Design the lower body half of a 122 g folding quadcopter, 200,000 a year; datum is the floor under the rotors' centre, nose toward −y, in mm. It meets the upper half at z 30 with screws at (±40, ±48) and (±21, −26), and carries four arms, 10.5 wide and 7 high from z 26, which turn on the ±40 axes in 4.4 bores, from 29° off x (front pair forward, rear pair back) through 100° in front and 120° at the rear to lie along the body (the upper half stops them there, and both halves share the stop of the open arm), and each lift 0.6 N at 35 from the axis; a 33.2 × 50 circuit board at z 31, screwed at (±13.7, −21.5 and −9.2), which may be pushed down with 15 N; and a camera unit against z 24.5, screwed at (±14.2, −33 and −15.8), which needs air and leads from above, and whose cheeks and tilting head, 38 wide, rise to z 28.6 ahead of y −38.2. Two 3 mm headlamps stand on the part at (±20.6, −35), flanges at z 32.6; it also keeps the arms' detent springs from dropping out of the upper half at (±28.6, ±32.9), where their undersides are at z 33.15, and closes the back of the air scoop in each front corner. A battery 30.8 wide, from z 18.7 to 29.7, slides in from the tail to y −5.5; its keel, 1 wide, hangs to z 17.2 from y −4.8 to 26.5, its catch, 13 wide, hangs to z 14.8 at y 54, and the rear arms' wires must stay out of its way.

One piece has to locate arms, board, camera and battery, so I mould it in ABS with 1.1 mm walls and let features share work.

- **Hinges:** 4 mm posts stand on the root floors, with the shell screws running up through them. A 6.3 mm hub round each post's foot props the beam against the lift moment of 0.6 × 35 = 21 N·mm. The floors are hollowed into trays, but stay solid from post to stop.
- **Battery:** the belly drops to z 17.5 to form a 31 mm wide bay with a flared mouth. Two stops at its front take the push as the battery goes home. A gusseted bridge under the tail holds the catch.
- **Rails:** the bay's side rails carry the board at z 31, then rise to 33 as fences that keep the wires out.
- **Camera:** the flat nose floor has four screw bosses, a 22.4 × 16.2 air window and a slot for leads. Ahead of y −37.5 it steps up to z 28.9, 39 wide, which clears the tilting head by 0.3.

Edges where the mould shuts on itself lean 3°.

The part in build123d (millimetres):

```python
"""Lower shell."""

import functools
import math
from build123d import *

WALL, THIN, DRAFT, SLIGHT = 1.1, 1.0, 1.0, 0.6  # walls of shells and of small pieces; usual and least draft
SHUT, COVE, TIGHT_COVE = 3, 0.5, 0.35  # the lean of edges on which the mould shuts; the radius of inside corners, and where a gear, cell or rib is near
SMALL_PILOT = 1.1
SMALL_BOSS = 3.2
LARGE_PILOT = 1.35
LARGE_CLEAR = 1.9
LARGE_HEAD = 3.5
LARGE_BOSS = 3.8
PILOT_DEPTH = 4.2
LARGE_PILOT_DEPTH = 5.6
LED_FLANGE = 3.8
LED_RIM = 1.0
HINGE_X = 40
HINGE_Y = 48
SWEEP = 29
FOLD = {-1: 100, 1: 120}
CORNERS = {"front left": (-1, -1), "front right": (1, -1), "rear right": (1, 1), "rear left": (-1, 1)}
SEAM, FLOOR, BELLY = 30, 24.5, 17.5  # where the shells meet; underside of the body and of the battery bay
PLAN = [(0, -62.4, 60), (13, -61.3, 15), (21, -58.6, 9), (26.7, -49.5, 9), (26.7, -11.5, 3), (21.9, -8, 2), (20.3, 26, 0), (19.2, 54, 1.5), (16.8, 56.2, 1.5), (0, 57, 80)]  # x, y, radius
NOSE_Y = -45
FASCIA_LEAN = 16
CHIN_LEAN = 48
LAMP_AT = (20.6, -35)
LAMP_FLOOR = 35
LAMP_Z = LAMP_FLOOR - WALL - LED_RIM - 0.3  # it stands on a blade of the lower shell, so that the upper shell lifts off without wires
VENT = [(13.2, 30.9), (24.6, 34)]  # x and z of the upper edge of the scoop in each corner of the nose
VENT_BACK = [(12.6, -59.4), (24.4, -49.6)]
ROOT = [(-35, -11.8), (2.6, -7.5), (7.5, -3), (7.5, 4.6), (2.6, 8.9), (-35, 11.4)]  # about its hinge, along the open arm; the arm folds to +y
ROOT_BOTTOM = 23.3
ROOT_CORNER = 1.2
OPEN_STOP, STOP_SPLIT = [(-1, -5, 0), (-1, -7.1, 0), (2.4, -6.9, 0), (4.4, -5, 0)], 27.6  # each shell has a stout half of the open arm's stop
POST_D, POST_TOP, POST_SEAT, HINGE_PLAY = 4, 28.6, 24.9, 0.1
NOSE_SCREW = (21, -26)
RECESS = (19.5, -37.5, 28.9)  # the hollow for the camera: half width, rear end, ceiling
BAY_X, BAY_FRONT, BAY_REAR, RAIL_END, LIP_END, LATCH_Y = 15.5, -11, 55.9, 19, 58, 54.3
FENCE_END = 44
FENCE_TOP = 33
TABS = [(25.55, -19)]  # x of the wall's inside and y
BELLY_WINDOW = [(-13, -6.2, 5), (13, -6.2, 5), (13, LATCH_Y, 4), (-13, LATCH_Y, 4)]  # the way of the battery's keel and latch
AIR_WINDOW = [(-11.2, -30.8, 2), (11.2, -30.8, 2), (11.2, -14.6, 2), (-11.2, -14.6, 2)]  # over the camera unit's electronics
LEAD_HOLE = (-8, 8, -35.9, -33.1)  # through which the camera unit's leads rise
BEAM_W = 10.5
BEAM_BOTTOM = 26
HUB_D = 6.3
SPRING_Z = 33.15
SPRING_REST = (-17.3, 7.7)  # about each hinge, as ROOT is: a pin here keeps the arm's detent spring from dropping out of the upper shell
TRAY_SCREWS = [(x, y) for x in (-14.2, 14.2) for y in (-33, -15.8)]
BOARD_Z = 31
BOARD_SCREWS = [(x, y) for x in (-13.7, 13.7) for y in (-21.5, -9.2)]
CASE_FRONT = -5.5
CASE_BOTTOM = 18.7
CASE_SEAM = 26.9
LATCH_W = 13
LATCH_T = 1.5
LATCH_GAP = 1.6
LATCH_UNDER = CASE_BOTTOM - LATCH_GAP - LATCH_T
CHARGE_Z = 21


def tan(degrees):
    return math.tan(math.radians(degrees))


def polar(radius, degrees):
    return radius * math.cos(math.radians(degrees)), radius * math.sin(math.radians(degrees))


def rect(x0, x1, y0, y1, r=0.0):
    return [(x0, y0, r), (x1, y0, r), (x1, y1, r), (x0, y1, r)]


def centred(w, l, r=0.0, at=(0, 0)):
    return rect(at[0] - w / 2, at[0] + w / 2, at[1] - l / 2, at[1] + l / 2, r)


def flipped(corners, side):
    return [(side * x, *rest) for x, *rest in corners]


def outline(corners, z=0.0, inset=0.0):
    """A closed outline at height z through corners (x, y, radius), drawn inward by inset."""
    if sum(a[0] * b[1] - b[0] * a[1] for a, b in zip(corners, corners[1:] + corners[:1])) < 0:
        corners = corners[::-1]
    points, ends = [Vector(c[0], c[1], z) for c in corners], []
    for k, (point, corner) in enumerate(zip(points, corners)):
        a, b = (point - points[k - 1]).normalized(), (points[(k + 1) % len(points)] - point).normalized()
        turn = math.atan2(a.cross(b).Z, a.dot(b))
        point = point + Vector(0, 0, 1).cross(a + b) * (inset / (1 + a.dot(b)))
        r = max(corner[2] - inset * math.copysign(1, turn), 0.15) if corner[2] else 0
        reach = r * math.tan(abs(turn) / 2)
        ends.append((point - a * reach, point + (b - a).normalized() * (r / math.cos(turn / 2) - r) if r else None, point + b * reach))
    edges = []
    for (start, middle, end), after in zip(ends, ends[1:] + ends[:1]):
        if middle is not None:
            edges.append(Edge.make_three_point_arc(start, middle, end))
        if (after[0] - end).length > 1e-5:
            edges.append(Edge.make_line(end, after[0]))
    return Wire(edges)


def prism(corners, z0, z1, inset=0.0, draft=DRAFT, edge=0.0):
    """The outline at z0, narrowing by its draft toward z1, where its edge may be chamfered."""
    high, way = abs(z1 - z0), math.copysign(1, z1 - z0)
    if not draft and not edge:
        return Solid.extrude(Face(outline(corners, z0, inset)), (0, 0, z1 - z0))
    levels = [(0, 0), (high - edge, 0), (high, edge)] if edge else [(0, 0), (high, 0)]
    return Solid.make_loft([outline(corners, z0 + way * h, inset + more + h * tan(draft)) for h, more in levels], ruled=True)


def coved(room, z, r=COVE):
    """A room with the corners rounded in which its walls meet its floor or roof, at height z."""
    return room.fillet(r, [edge for edge in room.edges() if all(abs((edge @ t).Z - z) < 1e-4 for t in (0, 0.5, 1))])


def footed(rib, z, r=TIGHT_COVE):
    """A rib or a box with a radius at its root, where it leaves a wall at height z."""
    box = rib.bounding_box()
    wall = block(box.min.X - 2, box.max.X + 2, box.min.Y - 2, box.max.Y + 2, z, z + math.copysign(2, z - box.center().Z))
    both = rib.fuse(wall)
    root = [edge for edge in both.edges() if abs((edge @ 0.5).Z - z) < 1e-4 and box.min.X - 1 < (edge @ 0.5).X < box.max.X + 1 and box.min.Y - 1 < (edge @ 0.5).Y < box.max.Y + 1]
    return both.fillet(r, root).cut(wall)


def turned(section, at=(0, 0)):
    """A section of (radius, z) or (radius, z, fillet), revolved about the vertical through at."""
    return Solid.revolve(Plane.XZ * Face(outline([(*p, 0)[:3] for p in section])), 360, Axis.Z).moved(Pos(at[0], at[1]))


def cone(at, d, z0, z1, draft=DRAFT, edge=0.0, mouth=0.0):
    """A boss or a core pin, d across at z0 and narrowing toward z1; edge chamfers its tip, mouth gives a hole its lead-in at z0."""
    way, tip = math.copysign(1, z1 - z0), d / 2 - abs(z1 - z0) * tan(draft)
    foot = [(d / 2 + mouth, z0), (d / 2, z0 + way * mouth)] if mouth else [(d / 2, z0)]
    return turned([(0, z0), *foot, *([(tip, z1 - way * edge), (tip - edge, z1)] if edge else [(tip, z1)]), (0, z1)], at)


def pilot(at, z, way, d=SMALL_PILOT, depth=PILOT_DEPTH):
    """The cored hole of a thread-forming screw that enters at z."""
    return cone(at, d, z, z + way * depth, draft=SLIGHT if depth > LARGE_PILOT_DEPTH else 0, mouth=0.15)


def counterbore(at, z0, seat, z1, head=LARGE_HEAD, clear=LARGE_CLEAR):
    """A screw's way from the outside at z0 to its seat, and on to z1."""
    return turned([(0, z0), (head / 2 + abs(seat - z0) * tan(DRAFT), z0), (head / 2, seat), (clear / 2, seat), (clear / 2 - 0.04, z1), (0, z1)], at)


def along_x(corners, x0, x1):
    """An outline of (y, z, radius), drawn from x0 to x1."""
    return Plane.YZ * prism(corners, x0, x1, draft=0)


def along_y(corners, y0, y1, draft=0):
    """An outline of (x, z, radius), drawn from y0 to y1."""
    return Plane.XZ * prism(corners, -y0, -y1, draft=draft)


def block(x0, x1, y0, y1, z0, z1):
    return prism(rect(x0, x1, y0, y1), z0, z1, draft=0)


def cut(*solids):
    add(list(solids), mode=Mode.SUBTRACT)


def on_root(corners, sx, sy):
    """Corners given about a hinge, with +y to the side on which the arm folds, as they lie in the body."""
    c, s = polar(1, SWEEP)
    return [(sx * (HINGE_X + x * c + y * s), sy * (HINGE_Y + x * s - y * c), *rest) for x, y, *rest in corners]


def root_outline(sx, sy, inner_x, corner=ROOT_CORNER):
    """An arm root, ending inside the body at inner_x."""
    p = on_root(ROOT, sx, sy)
    end = lambda a, b: (sx * inner_x, b[1] + (a[1] - b[1]) * (sx * inner_x - b[0]) / (a[0] - b[0]), 0)
    return [end(p[0], p[1]), *((*q, corner) for q in p[1:-1]), end(p[-1], p[-2])]


def root_windows(z0, z1, inset=0.0, draft=SLIGHT):
    """The window in which each arm swings; its two ends are the arm's stops."""
    half, out = BEAM_W / 2 + 0.05, []
    for sx, sy in CORNERS.values():
        foot, run = polar(half, FOLD[sy] + 90), polar(16, FOLD[sy])
        out.append(prism(on_root([(0, -half, 0), (12, -half, 0), (12, 12, 0), (foot[0] + run[0], foot[1] + run[1], 0), (*foot, 0)], sx, sy), z0, z1, inset, draft))
    return out


def stop_corners(z0, z1, inset=0.0, face=-4.6, draft=SLIGHT):
    """The corner of each root that belongs to the lower shell."""
    return [prism(on_root(rect(OPEN_STOP[0][0] - 0.1, 12, -12, face), sx, sy), z0, z1, inset, draft) for sx, sy in CORNERS.values()]


WHOLE_PLAN = PLAN + flipped(PLAN[-2:0:-1], -1)


def side_walls(z, lean, inset):
    """The body's outline from the seam up or down to z; the nose leans back."""
    high = abs(z - SEAM)
    level = lambda h: [(x, y + (y < NOSE_Y) * (h * tan(lean) + inset * (math.hypot(1, tan(lean)) - 1)), r) for x, y, r in WHOLE_PLAN]
    return Solid.make_loft([outline(level(0), SEAM, inset), outline(level(high), z, inset + high * tan(DRAFT))], ruled=True)


HINGES = [(sx * HINGE_X, sy * HINGE_Y) for sx, sy in CORNERS.values()]
NOSE_SCREWS = [(side * NOSE_SCREW[0], NOSE_SCREW[1]) for side in (-1, 1)]
LAMPS = [(side * LAMP_AT[0], LAMP_AT[1]) for side in (-1, 1)]


def lower_roots():
    """What lies of the arm roots under the body."""
    return [prism(root_outline(sx, sy, BAY_X + 0.5 if sy > 0 else RECESS[0] + 1.6), SEAM, ROOT_BOTTOM, draft=SLIGHT) for sx, sy in CORNERS.values()]


ROOT_FLOOR_TOP = BEAM_BOTTOM - HINGE_PLAY


def floor_outline(sx, sy, corner=ROOT_CORNER):
    return root_outline(sx, sy, BAY_X - 0.5 if sy > 0 else RECESS[0] + 0.7, corner)


def root_rooms():
    """Over each root's floor the body's wall gives way; its ends lean."""
    return [prism(floor_outline(sx, sy), ROOT_FLOOR_TOP, SEAM, WALL, -SHUT) for sx, sy in CORNERS.values()]


def root_floors():
    """The floor of each root lies inside the upper shell's walls, and is as wide as they are under the window."""
    top, floors = ROOT_FLOOR_TOP, []
    for (sx, sy), window, corner, stop in zip(CORNERS.values(), root_windows(top, ROOT_BOTTOM, -0.1), stop_corners(top, ROOT_BOTTOM, 0.2), stop_corners(top, STOP_SPLIT, 0.2, 0.15 - BEAM_W / 2)):
        shape = floor_outline(sx, sy)
        floors.append(prism(shape, top, ROOT_BOTTOM, WALL + 0.1, 0).fuse(prism(shape, top, ROOT_BOTTOM, 0, 0) & window.fuse(corner), prism(shape, top, STOP_SPLIT, 0, SLIGHT) & stop))
    return floors


def floor_pockets():
    """They make a tray of each floor, and leave it solid from the post to the stop."""
    rim, deep = WALL + THIN + 0.1, ROOT_BOTTOM + WALL
    return [coved(prism(floor_outline(sx, sy, rim + COVE + 0.2), ROOT_FLOOR_TOP, deep, rim, 0), deep) - prism(on_root(rect(-1.5, 12, -12, 1), sx, sy), ROOT_FLOOR_TOP, ROOT_BOTTOM, draft=0)
            for sx, sy in CORNERS.values()]


def bay():
    """The battery's way in from the tail. Its mouth leads the battery in, and leans."""
    floor, mouth = BELLY + WALL, [(BAY_X - 1.5, BAY_REAR - 5, 0), (BAY_X + 0.05, BAY_REAR - 1, 0), (BAY_X + 0.05, LIP_END + 4, 0)]
    way = coved(prism(rect(-BAY_X, BAY_X, BAY_FRONT, BAY_REAR - 0.5, COVE + 0.1), floor, FENCE_TOP + 1, draft=-SLIGHT), floor)
    return way.fuse(prism(mouth + flipped(mouth[::-1], -1), floor, FENCE_TOP + 1, draft=-SHUT))


def latch_way(grown=0.0):
    """The channel through which the battery's latch passes over the bridge at the tail."""
    return prism(rect(-LATCH_W / 2 - 0.4, LATCH_W / 2 + 0.4, LATCH_Y - 3, LIP_END + 3), LATCH_UNDER - 0.1 - grown, BELLY + WALL, -grown, draft=-SHUT)


def recess(grown):
    return coved(prism(rect(-RECESS[0], RECESS[0], -70, RECESS[1], 1), FLOOR - 2, RECESS[2] + grown, -grown - 0.1), RECESS[2] + grown)


@functools.cache
def lower_room(inset):
    """What lies inside the lower shell's wall."""
    return coved(side_walls(FLOOR + inset, CHIN_LEAN, inset).cut(recess(inset)), FLOOR + inset)


TRAY_BOSS_TOP = BOARD_Z - 0.3  # clear of the flight board


def lower_screw_ways():
    return ([counterbore(at, ROOT_BOTTOM, POST_SEAT, POST_TOP) for at in HINGES] + [counterbore(at, ROOT_BOTTOM, POST_SEAT + 1, POST_TOP + 1) for at in NOSE_SCREWS]
            + [cone(at, LARGE_PILOT, FLOOR, TRAY_BOSS_TOP - THIN, SLIGHT, mouth=0.15) for at in TRAY_SCREWS] + [cone((side * (BAY_X - 1.3), BAY_FRONT + 1.3), 2.6, BELLY, FLOOR - 0.6) for side in (-1, 1)])


def wall_notches():
    """They end the wall square on both sides of a front root."""
    return [prism(flipped(rect(PLAN[3][0] - 1.6, PLAN[3][0] + 0.5, *span), side), ROOT_FLOOR_TOP, SEAM, draft=-SHUT) for span in ((-32, -29.05), (-49.95, -47)) for side in (-1, 1)]


with BuildPart() as shell:
    add([side_walls(FLOOR, CHIN_LEAN, 0), *(root & prism(WHOLE_PLAN, SEAM, ROOT_BOTTOM, 0.3, SLIGHT) for root in lower_roots())])
    belly = prism(rect(-BAY_X - 1.25, BAY_X + 1.25, BAY_FRONT - 1.25, BAY_REAR, 1), FLOOR + 0.5, BELLY, edge=0.5)
    add(footed(belly, FLOOR, COVE) & prism(WHOLE_PLAN, FLOOR, BELLY, 0.1, SLIGHT))
    add([footed(belly, ROOT_BOTTOM, COVE) & prism(root_outline(side, 1, BAY_X), ROOT_BOTTOM, BELLY, 0.1) for side in (-1, 1)])
    cut(recess(0), lower_room(WALL), *root_rooms())
    add(root_floors())
    # Rails beside the battery: their front part carries the flight board, their middle is the fence
    for side in (-1, 1):
        steps = [(BAY_FRONT, BOARD_Z, 0), (RAIL_END + 0.3, BOARD_Z, 0), (RAIL_END + 0.8, FENCE_TOP, 0), (FENCE_END, FENCE_TOP, 0), (FENCE_END + 1, SEAM - 2, 0), (BAY_REAR, SEAM - 2, 0)]
        rail = prism(flipped(rect(BAY_X - 0.5, BAY_X + 1.45, BAY_FRONT + 0.5, BAY_REAR - 0.7, 0.4), side), FLOOR + 0.5, FENCE_TOP + 1, draft=SLIGHT)
        add(footed(rail, FLOOR + WALL) & along_x([(BAY_FRONT, FLOOR, 0), *steps, (BAY_REAR, FLOOR, 0)], -20, 20))
    cut(*floor_pockets())
    # The lip behind the bay, and the bridge on which the latch catches
    add(prism(rect(1 - BAY_X, BAY_X - 1, LATCH_Y - 1, LIP_END, 1.5), BELLY + WALL, BELLY, draft=0))
    cut(bay(), prism(BELLY_WINDOW, BELLY, BELLY + WALL, draft=0), prism(AIR_WINDOW, FLOOR, FLOOR + WALL, draft=0))
    add(prism(rect(-LATCH_W / 2 - 1.7, LATCH_W / 2 + 1.7, LATCH_Y, LIP_END), BELLY, LATCH_UNDER - 0.1 - WALL, draft=SLIGHT))
    gussets = [(LATCH_W / 2 + 1, LATCH_UNDER - WALL, 0), (BAY_X + 0.6, BELLY - 0.9, 0), (BAY_X + 0.6, BELLY + 0.5, 0)]
    add(along_y(gussets + flipped(gussets[::-1], -1), LATCH_Y - 1, LIP_END) & prism(rect(-BAY_X - 0.5, BAY_X + 0.5, LATCH_Y, BAY_REAR - 0.2), BELLY + 0.5, LATCH_UNDER - 2, draft=SLIGHT))
    cut(latch_way())
    # Posts and bosses
    add([cone(at, HUB_D, ROOT_BOTTOM + 0.5, BEAM_BOTTOM - HINGE_PLAY) for at in HINGES])
    add([cone(at, POST_D, BEAM_BOTTOM - HINGE_PLAY, POST_TOP, SLIGHT, edge=0.3) for at in HINGES])
    add([cone(at, LARGE_HEAD + 2.2, FLOOR + 0.5, z) for at in NOSE_SCREWS for z in (ROOT_BOTTOM, POST_SEAT + 2.1)])
    add([cone(at, LARGE_BOSS + 0.2, FLOOR + 0.5, POST_TOP + 1) for at in NOSE_SCREWS])
    add([cone(on_root([SPRING_REST], sx, sy)[0], 1.8, ROOT_BOTTOM + 0.5, SPRING_Z - 0.1, SLIGHT) for sx, sy in CORNERS.values()])
    add([prism(centred(1.4, LED_FLANGE + 2.1, 0.3, at), FLOOR + 0.5, LAMP_Z + 0.9, draft=SLIGHT) - cone(at, LED_FLANGE + 0.1, LAMP_Z + 0.9, LAMP_Z, 0, mouth=0.25) for at in LAMPS])  # each cups a lamp's flange
    add([cone(at, LARGE_BOSS, FLOOR + 0.5, TRAY_BOSS_TOP) for at in TRAY_SCREWS])
    add([prism(centred(4.4, 4.4, 1.6, (x * 1.02, y - 0.3)), BELLY + 0.5, BOARD_Z) if y > BAY_FRONT  # the rear pair stands in the corners of the bay
         else cone((x, y), SMALL_BOSS + 0.2, FLOOR + 0.5, BOARD_Z) for x, y in BOARD_SCREWS])
    cut(*lower_screw_ways(), *(pilot(at, BOARD_Z, -1) for at in BOARD_SCREWS), prism(rect(*LEAD_HOLE, 1), FLOOR, FLOOR + WALL, draft=0))
    for side in (-1, 1):
        # The battery's stop, which keeps a push or a crash off the connector
        add(prism(flipped(rect(11.6, 13, -8, CASE_FRONT + (CASE_SEAM - BELLY - 0.5) * tan(DRAFT)), side), BELLY + 0.5, CHARGE_Z + 0.5))
        # Tabs that locate the upper shell
        add([prism(flipped(rect(x - 1.1, x + 0.5, y - 3, y + 3), side), FLOOR + 0.5, SEAM, draft=SLIGHT) for x, y in TABS])
        add([prism(flipped(rect(x - 1.05, x - 0.12, y - 2.9, y + 2.9), side), SEAM, SEAM + 1.2, draft=0) for x, y in TABS])
        # The back of each scoop, and the blade that stands in it
        (x0, y0), (x1, y1) = VENT_BACK
        add(prism(flipped([(RECESS[0] + 0.3, -60, 0), (28, -60, 0), (28, y1 + 1.2, 0), (x1 - 1, y1 + 1.2, 0), (RECESS[0] + 0.3, y1 - 1.6, 0)], side), ROOT_BOTTOM, SEAM)
            & lower_room(WALL / 2) & prism(WHOLE_PLAN, SEAM, ROOT_BOTTOM, 0.4, SLIGHT))
        slope = lambda drop: along_y(flipped([(x0 - 1, SEAM - 2, 0), (x1 + 1, SEAM - 2, 0), (x1 + 1, VENT[1][1] - drop, 0), (x0 - 1, VENT[0][1] - drop, 0)], side), -63, NOSE_Y)
        add(prism(flipped([(x0 + 0.6, y0 + 0.7, 0), (x1 - 0.2, y1 + 0.05, 0), (x1 - 0.9, y1 + 0.9, 0), (x0 - 0.1, y0 + 1.55, 0)], side), SEAM - 0.5, 35, draft=SLIGHT) & slope(0.1))
        blade = [(x0 + 1.6, y0 - 0.9, 0), (x0 + 6.8, y0 + 1.5, 3), (x1 - 1, y1 - 2.4, 0), (x1 - 1.6, y1 - 0.6, 0), (x0 + 1.2, y0 + 1.6, 0)]
        add(prism(flipped(blade, side), SEAM - 0.2, 35, draft=5) & slope(0.7) & side_walls(36, FASCIA_LEAN, 0.3))
    cut(*wall_notches())

result = shell.part
```
